Design the roof, sides and back of a three-bay module cage. Datum: x = 0 mid-width, y = 0 at the mouth, z = 0 2.05 mm under the board's top face.
- Clear inside: x ±21.25, z 2.55 to 11.5, y to 48.8.
- Board with 0.05 film: 1.05 holes at x ±21.375, y 16.3/26.3/36.3/46.3, and at y 48.925, x −19 to 19 by 4.75; 0.85 holes at x ±21.375, y 34.3. The press bears on the roof.
- Two 0.25 dividers, x ±7.125: 1.5-long roof tabs at y 7.1/19.3/21.1/37.7/39.5, peg at 2.5; tails through the back, up to z 4.2.
- Floor folds up outside the sides, y 6.5 to 30.2; its 2.3-wide windows at y 11.4/24.1 end at z 5.9.
- Contact strips cover the front 6.2.
- Clips hook at y 18.9/39.7, z 9.
- Ejectors push the back with 53 N.
- Vents: 3 at most.

200,000 a year.

One strip of 0.25 nickel silver, cut and folded in a progressive die, makes all four faces. It stays bare, since its cut edges do not rust.

The back must not open under 53 N, so a flap from it laps each side and catches on a ramp lanced from that side. Similar ramps take the floor's windows. They rise 0.37, more than a 0.25 flange is thick. Between y 6.2 and 30.6 the sides are cut back to z 2.95 to clear the floor's folds.

The seventeen 1.05 holes take needle-eye pins 1.2 wide, a squeeze of 0.15. They lie in the planes of the walls, so force on the roof runs straight down them. Shoulders on the side pins, and the back's lower edge, stop on the film. The two 0.85 holes take plain pins 0.6 wide.

The roof has 36 vents of 1.1. Two lugs on each side stand out 0.46, with their free edges facing down for the clips.

The model, in CadQuery:

```python
"""Shell."""

import math

import cadquery as cq

PORT_W, PORT_H, PORT_L = 14, 8.95, 48.8
T, R = 0.25, 0.3  # the sheet, and its inside bend radius
PITCH = PORT_W + T
BAYS = (-PITCH, 0, PITCH)
DIVIDERS = (-PITCH / 2, PITCH / 2)
SIDE = 1.5 * PITCH + T / 2  # outer face of a side wall
BOARD = 2.05  # face of the host board
FLOOR = BOARD + 0.5
CEILING = FLOOR + PORT_H
RELIEF, CORNER = 0.3, 0.15
PLAY, GAP = 0.1, 0.15  # clearance between punched edges, and where a bend lies between them
FILM_T = 0.05
SEAT = BOARD + FILM_T
PIN_W, PIN_NECK, PIN_TIP, PIN_BELLY, PIN_BLEND, PIN_R, SHOULDER = 1.2, 0.8, 0.5, (0.7, 1.4), 1, 0.25, 2
EYE_W, EYE_L, EYE_Z = 0.45, 1.2, 1.05
EMI_W, EMI_TIP = 0.6, 0.6
SIDE_PINS, SIDE_EMI = [16.3 + 10 * k for k in range(4)], 34.3
GROUND_PINS = [k * PITCH / 3 for k in range(-4, 5)]  # press-fit pins under the rear wall
VENT_D, VENT_FIRST, VENT_STEP, VENT_SPREAD, VENT_ROWS = 1.1, 11.6, 4.55, 4, 8
SEAM = 0.02  # between a corner flap and its side wall
ROOF_EDGE, REAR_EDGE, WALL_END, WALL_TOP = SIDE - T - R, SIDE + SEAM - R, PORT_L - R, CEILING - R  # where the bends begin
REAR_NECK = ROOF_EDGE - RELIEF
NOTCH_H, NOTCH_W = 0.7, 0.4
LUGS, LUG_ROOT, LUG_W, LUG_L = (18.9, 39.7), 10.3, 2.2, 1.7  # raised lugs, such as a light pipe's clip hooks under
LUG_SLIT = 0.3  # relief round a lug
LUG_LEGS = [(0.1, 50, 0.2), (0.3, -50, 0.2), (0.45, 0, 0)]
RAMP_L, RAMP_RISE, WINDOW_PLAY, CATCH_PLAY = 1.5, 14, 0.25, 0.05
RAMP_LEGS = [(0.2, RAMP_RISE, T), (RAMP_L - 0.02, 0, 0)]
CATCHES, CATCH_Z, CATCH_W = (11.4, 24.1), 5.1, 1.8  # ramps for the floor's flanges
LOCK_Y, LOCK_Z, LOCK_W = 45.9, 5.25, 1.2  # ramps for the corner flaps
FLAP_FRONT, FLAP_NOSE, FLAP_NOSE_W = 46.9, 44.1, 3.2
KEY_W, KEY_END = 1.6, 49.3  # tab of the side wall that stands through the corner
FLAP_FOLDS = ((FLOOR, LOCK_Z - KEY_W / 2 - GAP), (LOCK_Z + KEY_W / 2 + GAP, WALL_TOP - RELIEF))
FLANGE_FRONT = 6.5
FLANGE_END = 30.2
FOLDS = ((FLANGE_FRONT, 12.5), (20.2, 22.5), (29.2, FLANGE_END))  # where a flange hangs on the floor
LEDGES = ((0, FLANGE_FRONT - RELIEF), (FLANGE_END + NOTCH_W, SIDE_EMI - EMI_W))  # on which the side walls stand
TAB_W = 1.5
TAB_SLOT = 0.55
SLOT_R = 0.1
ROOF_TABS = ((7.1, -1), (19.3, -1), (21.1, 1), (37.7, -1), (39.5, 1))  # place, and the side to which it is folded
ROOF_PEGS = (2.5,)
PEG_SLOT, TAIL_TOP = T + 0.05, 4.2  # a tail stands flush in a slot of the rear wall


def patch(u0, u1, v0, v1, r=0):
    """A flat rectangle of sheet between its edges."""
    piece = cq.Workplane(origin=(u0, v0, 0)).box(u1 - u0, v1 - v0, T, centered=False)
    return piece.edges("|Z").fillet(r) if r else piece


def bent(plane, start, heading, legs):
    """Section of a bent strip, along its middle line."""
    (u, v), way = start, math.radians(heading)
    track = [(u, v, way)]  # the start, then the middle and the end of each line and arc
    for length, angle, radius in legs:
        turn = math.radians(angle) / 2
        chord = 2 * (radius + T / 2) * math.sin(abs(turn) / 2)
        for step, bend in ((length / 2, 0), (chord, turn)):
            if step:
                for _ in range(2):
                    u += step * math.cos(way + bend / 2)
                    v += step * math.sin(way + bend / 2)
                    way += bend
                    track.append((u, v, way))
    back = [(u, v, way + math.pi) for u, v, way in reversed(track)]

    section = plane
    for run in (track, back):
        rim = [(u - T / 2 * math.sin(way), v + T / 2 * math.cos(way)) for u, v, way in run]
        section = section.moveTo(*rim[0]) if run is track else section.lineTo(*rim[0])
        for k in range(2, len(run), 2):
            if run[k][2] == run[k - 2][2]:
                section = section.lineTo(*rim[k])
            else:
                section = section.threePointArc(rim[k - 1], rim[k])
    return section.close()


def press_pin():
    """Eye-of-needle pin."""
    half = [(PIN_TIP / 2, 0), *[(PIN_W / 2, z) for z in PIN_BELLY], (PIN_NECK / 2, SEAT)]
    pin = cq.Workplane().polyline([*half, *[(-u, v) for u, v in reversed(half)]]).close().extrude(T)
    pin = pin.edges("|Z").edges("not(<Y or >Y)").fillet(PIN_BLEND)
    pin = pin.edges("|Z").edges("<Y").fillet(PIN_R)
    return pin.cut(cq.Workplane(origin=(0, EYE_Z, 0)).slot2D(EYE_L, EYE_W, 90).extrude(T))


def shouldered_pin():
    return press_pin().union(patch(-SHOULDER / 2, SHOULDER / 2, SEAT, FLOOR + NOTCH_H))


def emi_pin():
    """Plain pin, which enters its hole without force."""
    return patch(-EMI_W / 2, EMI_W / 2, EMI_TIP, FLOOR + EMI_W).edges("|Z").edges("<Y").fillet(PIN_R)


def roof_plan():
    rows = [(VENT_FIRST + k * VENT_STEP, (-VENT_SPREAD, VENT_SPREAD) if k % 2 else (0,)) for k in range(VENT_ROWS)]
    vents = [(bay + x, y) for bay in BAYS for y, row in rows for x in row]
    roof = (
        patch(-ROOF_EDGE, ROOF_EDGE, 0, WALL_END - RELIEF)
        .union(patch(-REAR_NECK, REAR_NECK, 0, WALL_END))
        .cut(cq.Workplane().pushPoints(vents).circle(VENT_D / 2).extrude(T))
    )
    # slots for both dividers' tabs; tabs that stand side by side share one
    reach = TAB_W / 2 + PLAY
    for (y, _), (after, _) in zip(ROOF_TABS, ROOF_TABS[1:] + ROOF_TABS[-1:]):
        last = after if after - y < 2 * TAB_W else y
        for x in DIVIDERS:
            roof = roof.cut(patch(x - TAB_SLOT / 2, x + TAB_SLOT / 2, y - reach, last + reach, SLOT_R))
    reach = (TAB_W + PLAY) / 2
    for y in ROOF_PEGS:
        for x in DIVIDERS:
            roof = roof.cut(patch(x - PEG_SLOT / 2, x + PEG_SLOT / 2, y - reach, y + reach, SLOT_R))
    return roof


def side_wall():
    """In y and z, with the windows of the lugs."""
    wall = (
        patch(0, WALL_END - RELIEF, FLOOR, WALL_TOP)
        .union(patch(0, WALL_END, FLOOR, WALL_TOP - RELIEF))
        .union(patch(0, KEY_END, LOCK_Z - KEY_W / 2, LOCK_Z + KEY_W / 2, CORNER))
        .cut(patch(LEDGES[0][1], LEDGES[1][0], 0, FLOOR + R + PLAY, CORNER))  # clears the floor's folds
    )
    for y in (FOLDS[0][1], FOLDS[1][1], *[pin + SHOULDER / 2 for pin in SIDE_PINS[:2]]):
        wall = wall.cut(patch(y, y + NOTCH_W, 0, FLOOR + NOTCH_H, CORNER))
    wall = wall.cut(patch(SIDE_EMI + EMI_W / 2, SIDE_PINS[2] - SHOULDER / 2, 0, FLOOR + NOTCH_H, CORNER))
    pin = shouldered_pin()
    for y in SIDE_PINS:
        wall = wall.union(pin.translate((y, 0, 0)))
    wall = wall.union(emi_pin().translate((SIDE_EMI, 0, 0)))
    reach = LUG_W / 2 + LUG_SLIT
    for y in LUGS:
        wall = wall.cut(patch(y - reach, y + reach, LUG_ROOT - LUG_L, LUG_ROOT))
    return wall


def rear_wall():
    """In x and z."""
    wall = patch(-REAR_NECK, REAR_NECK, SEAT, WALL_TOP).union(
        patch(T / 2 - REAR_EDGE, REAR_EDGE - T / 2, FLOOR, WALL_TOP - RELIEF)
    )
    for low, high in FLAP_FOLDS:
        wall = wall.union(patch(-REAR_EDGE, REAR_EDGE, low, high))
    pin = press_pin()
    for x in GROUND_PINS:
        wall = wall.union(pin.translate((x, 0, 0)))
    for x in DIVIDERS:
        wall = wall.cut(patch(x - PEG_SLOT / 2, x + PEG_SLOT / 2, 0, TAIL_TOP + PLAY, SLOT_R))
    return wall


def flap():
    """Corner flap, in y and z."""
    reach = LOCK_W / 2 + WINDOW_PLAY
    # the front edge of the window catches on the free end of a ramp
    window = patch(
        LOCK_Y - RAMP_L / 2 - CATCH_PLAY, LOCK_Y + RAMP_L / 2 + WINDOW_PLAY, LOCK_Z - reach, LOCK_Z + reach, CORNER
    )
    return (
        patch(FLAP_FRONT, WALL_END, FLOOR, WALL_TOP - RELIEF)
        .edges("|Z")
        .edges("<X")
        .fillet(R)
        .union(patch(FLAP_NOSE, WALL_END, LOCK_Z - FLAP_NOSE_W / 2, LOCK_Z + FLAP_NOSE_W / 2, R))
        .cut(window)
    )


def tongue(width, root, legs):
    """Tab bent out of a wall whose outer face is z = 0; it runs from y = root toward +y."""
    return bent(cq.Workplane("YZ"), (root, -T / 2), 0, legs).extrude(width / 2, both=True)


def ramp(width):
    return tongue(width, -RAMP_L / 2 - T, RAMP_LEGS)


def placed(piece, location):
    return cq.Workplane(obj=piece.val().moved(location))


outside = cq.Location(cq.Plane.named("YZ", origin=(SIDE, 0, 0)))
rear = cq.Location(cq.Plane.named("XZ", origin=(0, PORT_L + T, 0)))

# side wall, with its ramps, lugs and bend
wall = side_wall()
for y in CATCHES:
    wall = wall.cut(patch(y - CATCH_W / 2, y + CATCH_W / 2, CATCH_Z - RAMP_L / 2, CATCH_Z + RAMP_L / 2))
wall = wall.cut(patch(LOCK_Y - RAMP_L / 2, LOCK_Y + RAMP_L / 2, LOCK_Z - LOCK_W / 2, LOCK_Z + LOCK_W / 2))
shell = placed(wall, outside * cq.Location((0, 0, -T)))
for y in CATCHES:
    shell = shell.union(placed(ramp(CATCH_W), outside * cq.Location((y, CATCH_Z, 0))))
shell = shell.union(placed(ramp(LOCK_W), outside * cq.Location((LOCK_Y, LOCK_Z, 0), (0, 0, 1), 90)))
for y in LUGS:
    lug = tongue(LUG_W, 0, LUG_LEGS)
    shell = shell.union(placed(lug, outside * cq.Location((y, LUG_ROOT, 0), (0, 0, 1), 180)))
shell = shell.union(
    bent(cq.Workplane("XZ"), (SIDE - T / 2, WALL_TOP), 90, [(0, 90, R)]).extrude(-(WALL_END - RELIEF))
)

# corner flap
shell = shell.union(placed(flap(), outside * cq.Location((0, 0, SEAM))))
for low, high in FLAP_FOLDS:
    fold = bent(cq.Workplane(origin=(0, 0, low)), (SIDE + SEAM + T / 2, WALL_END), 90, [(0, 90, R)])
    shell = shell.union(fold.extrude(high - low))
shell = shell.mirror("YZ", union=True)

# roof
shell = shell.union(roof_plan().translate((0, 0, CEILING)))

# rear wall, with its bend
shell = shell.union(
    bent(cq.Workplane("YZ"), (PORT_L + T / 2, WALL_TOP), 90, [(0, 90, R)]).extrude(REAR_NECK, both=True)
)
shell = shell.union(placed(rear_wall(), rear))

result = shell
```
